This piece closes the lower end of a spray head's housing. It carries the disc motor above and feeds liquid to a jet plate below. It must pull straight out, with motor and valve, for cleaning. 800 a year.

Datum: the housing's lower rim, on its axis, heights upward.
- Housing: 58 bore, 63 outside. Three M3 screws come in radially at height 7.5, at 60°, 180° and 300°. Three 4 mm drain holes have their lower edges at 12.
- Motor: 32 diameter, stands on top. It has M3 threads at y = ±10 and a shaft collar of 8.
- Anti-drip valve: M8 x 1 stud, 8 long, at x = 22.
- Jet plate: 52.94 diameter and 2 thick at its rim, with a 26 mm boss that makes it 6 thick in the middle. The motor's screws pass through it.
- A spinning disc starts 5.5 below the rim.

Liquid: farm chemicals, 6 L/min at 0.3 bar.

Nearly everything here is round about the motor shaft, so I turn it from 6061 bar, drill it and anodise it.

A spigot of 57.9 slides into the 58 bore and rises 12 mm. Its top is then level with the drain holes' lower edges, and no water stands on it. Below the rim a 3 mm flange flares from 63 to 67. It stops the spigot and stays 2.5 mm above the disc.

The underside has a recess 53 wide and 6 deep. The jet plate fills its middle and floor, which leaves a ring channel 4 mm high. The valve hole at x = 22 opens into that channel.

The web above it is 9 mm thick. That gives the valve's 8 mm stud its full thread, and puts the radial M3 holes in mid-thickness. A 9 mm bore clears the shaft collar, and two 3.4 mm holes pass the motor screws. Pressure on the channel is only about 50 N.

The part in CadQuery (millimetres):

```python
"""Atomiser nose. The housing's lower rim, from which the brief measures heights, lies at z = -377."""

import cadquery as cq

CLEAR = {3: 3.4, 4: 4.5, 5: 5.5, 6: 6.6, 8: 9}  # clearance holes
BREAK = 0.5  # lead-in chamfers
CAN_D = 63
CAN_END = -377
CAN_BORE = 58
NOSE_SPIGOT, NOSE_T, NOSE_D, NOSE_HOLE, NOSE_SCREW_V, VALVE_U = 12, 3, 67, 9, 10, 22
NOSE_TOP, NOSE_END = CAN_END + NOSE_SPIGOT, CAN_END - NOSE_T
CAN_SCREW_Z, CAN_SCREW_ANGLES, CAN_SCREW_TAP, CAN_SCREW_DRILL = NOSE_TOP - 4.5, (60, 180, 300), 7, 9
GALLERY_D = (26, 53)
GALLERY_H = 4
JET_PLATE_T = 2
GALLERY_TOP = NOSE_END + JET_PLATE_T + GALLERY_H


def turned(*corners):
    """A piece that is round about z, from its half section in radius and height."""
    return cq.Workplane("XZ").polyline(corners).close().revolve(360, (0, 0, 0), (0, 1, 0))


NOSE_FIT = CAN_BORE - 0.1
NOSE_OUTSIDE = [(NOSE_FIT / 2 - BREAK, NOSE_TOP), (NOSE_FIT / 2, NOSE_TOP - BREAK), (NOSE_FIT / 2, CAN_END), (CAN_D / 2, CAN_END), (NOSE_D / 2, NOSE_END + BREAK), (NOSE_D / 2, NOSE_END)]


def make_atomiser_nose():
    """Carries the motor and the valve, and comes straight out with them for cleaning. The valve feeds the ring gallery in its underside."""
    nose = (
        turned((NOSE_HOLE / 2, NOSE_TOP), *NOSE_OUTSIDE, (GALLERY_D[1] / 2, NOSE_END), (GALLERY_D[1] / 2, GALLERY_TOP), (NOSE_HOLE / 2, GALLERY_TOP))
        .copyWorkplane(cq.Workplane("XY", origin=(0, 0, NOSE_TOP)))
        .pushPoints([(0, -NOSE_SCREW_V), (0, NOSE_SCREW_V)])
        .hole(CLEAR[3])
        .copyWorkplane(cq.Workplane("XY", origin=(0, 0, NOSE_TOP)))
        .pushPoints([(VALVE_U, 0)])
        .hole(8)
    )
    side = cq.Workplane("YZ", origin=(NOSE_FIT / 2, 0, CAN_SCREW_Z))
    screw = side.circle(1.5).extrude(-CAN_SCREW_TAP, combine=False).union(
        side.circle(1.25).extrude(-CAN_SCREW_DRILL, combine=False)
    )
    for angle in CAN_SCREW_ANGLES:
        nose = nose.cut(screw.rotate((0, 0, 0), (0, 0, 1), angle))
    return nose


result = make_atomiser_nose()
```
